A robot arm's cast foot is open underneath, and its supply wires lie in the cavity. They need a guard against the bench plate. 1,000 a year.

Measured from the foot's axis and its bottom plane:
- The cavity is 160 mm across at the bottom.
- The guard seats 4 mm above the bottom plane, in a recess 123 mm across, on four M3 threads on a 112 mm circle at 45°, 135°, 225° and 315°.
- Behind each thread, round a bolt on a 140 mm circle, stands a pocket wall of 12.5 mm radius that widens outward by 14° on each side.
- Two dowel bosses of 5 mm radius stand on an 83 mm radius, at 0° and 180°.
- Nothing may reach the bottom plane, screw heads included.
- The only load is the push of loose wires. Spray may creep under the foot.

The guard carries almost nothing but must stay thin, so it is a flat laser-cut blank of 1.5 mm 5052-H32, which stands damp without paint. It lies against the seat, 2.5 mm above the bench. An M3 button head is 1.65 mm tall, which leaves 0.85 mm below it.

A plain 122 mm disc would fit the recess but leave the outer cavity open. The outline therefore runs out to 79 mm radius between the bolt pockets. Beyond the recess it is cut back to 13.5 mm from each bolt, and round the dowel bosses to 6 mm, so about 1 mm stays free of the cast walls. The four 3.4 mm holes take up the casting's hole tolerance.

CAD program (CadQuery, mm):

```python
"""Base floor. Its underside is z = 0, 2.5 mm above the foot's bottom plane."""

import math
import cadquery as cq

CLEAR = {2: 2.4, 2.5: 2.9, 3: 3.4, 4: 4.5, 5: 5.5, 6: 6.6, 8: 9}


class Bolts:
    """A circle of socket screws."""

    def __init__(self, m, length, count, circle, start=0):
        self.m = m
        self.length = length
        self.count = count
        self.circle = circle
        self.start = start

    def spots(self):
        return [polar(self.circle / 2, self.start + 360 * k / self.count) for k in range(self.count)]


def polar(r, angle):
    return r * math.cos(math.radians(angle)), r * math.sin(math.radians(angle))


FOOT_R = 88
BASE_WALL = 8
FOOT_BOLTS = Bolts(8, 25, 4, 140, 45)
POCKET_R = 8
POCKET_SPREAD = 14
FOOT_DOWELS = Bolts(6, 8, 2, 166)
FLOOR_SCREWS = Bolts(3, 6, 4, 112, 45)
FLOOR_R = 61
FLOOR_SHEET = 1.5


def u_outline(r, length, spread=0):
    """Half a circle about the origin, whose sides run on along +x."""
    a, b = cq.Vector(*polar(r, 90 + spread)), cq.Vector(*polar(r, -90 - spread))
    c, d = b + cq.Vector(*polar(length, -spread)), a + cq.Vector(*polar(length, spread))
    return (
        cq.Workplane("XY")
        .moveTo(a.x, a.y)
        .threePointArc((-r, 0), (b.x, b.y))
        .lineTo(c.x, c.y)
        .lineTo(d.x, d.y)
        .close()
    )


def outward(spots, z=0):
    """Places at the spots, each with its x pointing away from the middle."""
    return [cq.Location((x, y, z), (0, 0, math.degrees(math.atan2(y, x)))) for x, y in spots]


def floor():
    """The sheet that guards the cable in the base."""
    pocket = u_outline(POCKET_R + 5.5, 30, POCKET_SPREAD).extrude(FLOOR_SHEET).val()
    pockets = (
        cq.Workplane("XY")
        .pushPoints(outward(FOOT_BOLTS.spots()))
        .eachpoint(lambda loc: pocket.moved(loc))
    )
    dowels = cq.Workplane("XY").pushPoints(FOOT_DOWELS.spots()).circle(6).extrude(FLOOR_SHEET)
    middle = cq.Workplane("XY").circle(FLOOR_R).extrude(FLOOR_SHEET)
    screws = (
        cq.Workplane("XY")
        .pushPoints(FLOOR_SCREWS.spots())
        .circle(CLEAR[FLOOR_SCREWS.m] / 2)
        .extrude(FLOOR_SHEET)
    )
    return (
        cq.Workplane("XY")
        .circle(FOOT_R - BASE_WALL - 1)
        .extrude(FLOOR_SHEET)
        .cut(pockets)
        .cut(dowels)
        .union(middle)
        .cut(screws)
    )


result = floor()
```
